Root of a powered prosthetic hand: it joins the wrist to the two side plates that carry the mechanism. Datum: the wrist-side face and the wrist axis; x toward the fingers, y toward the little finger, z toward the back of the hand.

- Wrist plug: a 13.96 mm pilot enters 3 mm; three M3 screws on a 14.3 mm radius, 120° apart with one toward the back of the hand, reach in 5 mm. Leads pass through a 9 mm way on the axis.
- Side plates: inner faces at y = -19.5 and 13.5. Each has M3 screws at (x 12, z 5) and (12, 14), and 2.5 mm dowels at (10, -0.5) and (15.5, 18).
- Circuit board: on the plane z = -4, M2 screws at x = 15.5, y = -15.5 and 9.5.
- Switch seat: on the plane z = 21, M2 screws at x = 9.5, same y.
- A soft hand shell grips it with a lip 2.8 mm thick round a 44 mm opening centred at z = 7.5. A 48 mm ring lies against the datum face.
- Loads: 3.1 N m of bending, 150 N of pull.
- 40 a year.

Everything in the hand takes its position from this piece, so I make it in one, milled from 7075-T6 in two set-ups: lugs and flange from one side, neck and pilot bore from the other. The lugs' cross holes are drilled afterwards.

The neck is 44 mm in diameter and 3.5 mm long. A 49 mm flange in front of it keeps the 2.8 mm lip from slipping off, with 0.7 mm of room. The wrist ring backs the lip only toward the palm, because the neck sits 7.5 mm off the wrist axis. Neck and flange together are 6.5 mm thick, so the M3 screws find their 5 mm of thread.

Two lugs stand 12 mm out of the flange. They are 8 mm thick, enough for the plates' M3 threads and for pressed dowels. Their ends lie at z = -4 and 21, where board and switch seat screw straight on. Between them 17 mm stay open for the leads.

The dowels are 19.3 mm apart, so half of the 3.1 N m loads each with about 80 N. Their holes are reamed through plate and lug in one clamping, and the pieces stay a set.

The part in build123d (millimetres):

```python
"""Hand base. Base plate with a neck for the inner hand's lip and two lugs for the side plates.

The origin is on the wrist axis in the wrist-side face. Here Z points to the fingers (the brief's x), X to the back of the hand (its z) and Y to the little finger.
In the lists of screws and dowels x runs toward the wrist, from a plane 8.5 behind that face: the brief's x is BASE_X - x.
"""

import math
from build123d import *

RING_WIDTH = 8
RING_GAP = 0.5
PILOT_D = 14
PILOT_DEPTH = 3
PLUG_SCREW_R = 14.3
PLUG_SCREW_ANGLES = (0, 120, 240)
WIRE_BORE = 9
BASE_Z, NECK_D, NECK_LENGTH, BASE_D, BASE_FLANGE = 7.5, 44, 3.5, 49, 3
LUG_LENGTH, LUG_WIDTH, LUG_Z = 12, 8, (-4, 21)
RADIAL_Y, ULNAR_Y = -19.5, 13.5  # inner faces of the side plates
PLATE_SCREWS = [(-20.5, 5), (-20.5, 14)]
PLATE_DOWELS = [(-18.5, -0.5), (-24, 18)]
PLATE_DOWEL = (2.5, 8)
BOARD_SCREW_X = -24
BOARD_THREAD = 6
SEAT_SCREW_X = -18
SEAT_THREAD = 5.5
LEAD_IN = 0.3
TIGHT = 0.02
UP = (Align.CENTER, Align.CENTER, Align.MIN)
DOWN = (Align.CENTER, Align.CENTER, Align.MAX)


def polar(r, angle):
    return Vector(r * math.cos(math.radians(angle)), r * math.sin(math.radians(angle)))


BASE_X = -RING_GAP - RING_WIDTH
DOWEL_BORE = PLATE_DOWEL[0] - TIGHT
BOARD_SCREWS = [(BOARD_SCREW_X, RADIAL_Y + LUG_WIDTH / 2), (BOARD_SCREW_X, ULNAR_Y - LUG_WIDTH / 2)]
SEAT_SCREWS = [(SEAT_SCREW_X, y) for _, y in BOARD_SCREWS]


def lug_faces():
    return [Pos(sum(LUG_Z) / 2, y) * RectangleRounded(LUG_Z[1] - LUG_Z[0], LUG_WIDTH, 0.8, mode=Mode.PRIVATE).face() for _, y in BOARD_SCREWS]


with BuildPart() as part:
    with Locations((BASE_Z, 0)):
        Cylinder(NECK_D / 2, NECK_LENGTH, align=UP)
    with Locations((BASE_Z, 0, NECK_LENGTH)):
        Cylinder(BASE_D / 2, BASE_FLANGE, align=UP)
    with BuildSketch(Plane.XY.offset(NECK_LENGTH + BASE_FLANGE)):
        add(lug_faces())
    extrude(amount=LUG_LENGTH)
    Cylinder(PILOT_D / 2, PILOT_DEPTH + 0.2, align=UP, mode=Mode.SUBTRACT)
    Cone(PILOT_D / 2 + LEAD_IN, PILOT_D / 2, LEAD_IN, align=UP, mode=Mode.SUBTRACT)
    Hole(WIRE_BORE / 2)
    with Locations(*(polar(PLUG_SCREW_R, a) for a in PLUG_SCREW_ANGLES)):
        Hole(1.5)
    with Locations(*(Plane((z, 0, BASE_X - x), z_dir=(0, 1, 0)) for x, z in PLATE_SCREWS)):
        Hole(1.5)
    with Locations(*(Plane((z, 0, BASE_X - x), z_dir=(0, 1, 0)) for x, z in PLATE_DOWELS)):
        Hole(DOWEL_BORE / 2)
    with Locations(*(Plane((LUG_Z[0], y, BASE_X - x), z_dir=(1, 0, 0)) for x, y in BOARD_SCREWS)):
        Cylinder(1, BOARD_THREAD, align=UP, mode=Mode.SUBTRACT)
    with Locations(*(Plane((LUG_Z[1], y, BASE_X - x), z_dir=(1, 0, 0)) for x, y in SEAT_SCREWS)):
        Cylinder(1, SEAT_THREAD, align=DOWN, mode=Mode.SUBTRACT)

result = part.part
```
